We need the part that closes the front of a welding robot's elbow, where the forearm rolls. It clamps the outer ring of a crossed roller bearing (100 mm outside) and carries an 80 × 90 × 5 lip seal, which runs on the forearm's 80 mm spigot.

Take the bearing ring's front face as zero. The housing's face lies 0.2 mm behind it, is 165 mm across and has eight M5 threads on a 148 mm circle. The turning forearm's flange begins 9.5 mm in front. A 4 mm setting pin must pass from forearm to housing, 60 mm from the axis and midway between two threads. The elbow drive can put up to 612 N m of tilting moment through the bearing. Grease is inside, welding dust outside. 1,500 a year.

This is a ring that clamps, seals and stays clear of a turning flange. I turn it from 6061-T6 tube, 165 mm outside to finish flush with the housing, and paint it.

It is 8 mm thick, which leaves 1.5 mm to the forearm. The 90 mm bore holds the seal and leaves the back face bearing on the outermost 5 mm of the bearing ring. As that ring stands 0.2 mm proud, the screws load the bearing before the housing. A 1.5 mm lip of 84 mm bore at the front stops the seal from coming out.

At 612 N m the bearing ring pushes forward at 50 mm radius, at worst with 2 × 612 / (8 × 0.05) = 3.06 kN for one screw. Tightening closes the 0.2 mm gap at the rim, so the retainer levers on its edge at 82.5 mm, and a screw on the housing's 148 mm circle, at 74 mm, would see up to 3.06 × 32.5 / 8.5 = about 11.7 kN. An M5 of class 8.8, tightened to about 7 kN, does not hold that: the bearing ring could lift off its shoulder at peak torque. So I put the eight holes on a 120 mm circle, and ask the housing's designer to move the eight M5 threads in to it, at the same angles; the retainer fits only a housing tapped so. That leaves 7.5 mm of metal between the threads and the bearing's seat. There the screw sees 3.06 × 32.5 / 22.5 = about 4.4 kN, which an M5 carries, and the heads, 0.5 mm proud, still clear the forearm by 1 mm. Heads sink 4.5 mm into 10 mm counterbores, with 3.5 mm of metal under them. The pin gets a 5 mm clearance hole, since the neighbours' reamed holes do the locating.

CAD program (CadQuery, mm):

```python
"""Roll retainer. z runs forward along the roll axis; the bearing ring's front face, the brief's zero, lies at z = 149."""

import cadquery as cq

EDGE = 0.3
WRIST_ZERO_PIN = 4
BARREL_FRONT = 149
R_ZERO = (0, 60)
RETAINER_SCREWS = (120 / 2, 22.5, 360, 8)  # near the bearing ring, as the retainer levers on its rim
RETAINER_LIP, RETAINER_FRONT, ROLL_SEAL = 155.5, 157, (80, 90, 5)

outside = 165 / 2
seat = ROLL_SEAL[1] / 2
lip = (ROLL_SEAL[0] + 4) / 2

retainer = (
    cq.Workplane("XZ")
    .polyline([
        (outside - EDGE, BARREL_FRONT),
        (outside, BARREL_FRONT + EDGE),
        (outside, RETAINER_FRONT - 2),
        (161 / 2, RETAINER_FRONT),
        (lip + EDGE, RETAINER_FRONT),
        (lip, RETAINER_FRONT - EDGE),
        (lip, RETAINER_LIP + EDGE),
        (lip + EDGE, RETAINER_LIP),
        (seat, RETAINER_LIP),
        (seat, BARREL_FRONT + EDGE),
        (seat + EDGE, BARREL_FRONT),
    ])
    .close()
    .revolve(360, (0, 0), (0, 1))
)

# screws and their heads, then the mastering pin way
retainer = (
    retainer.faces(">Z")
    .workplane(origin=(0, 0, RETAINER_FRONT))
    .polarArray(*RETAINER_SCREWS)
    .cboreHole(5.5, 10, 4.5)
    .pushPoints([R_ZERO])
    .hole(WRIST_ZERO_PIN + 1)
)

result = retainer
```
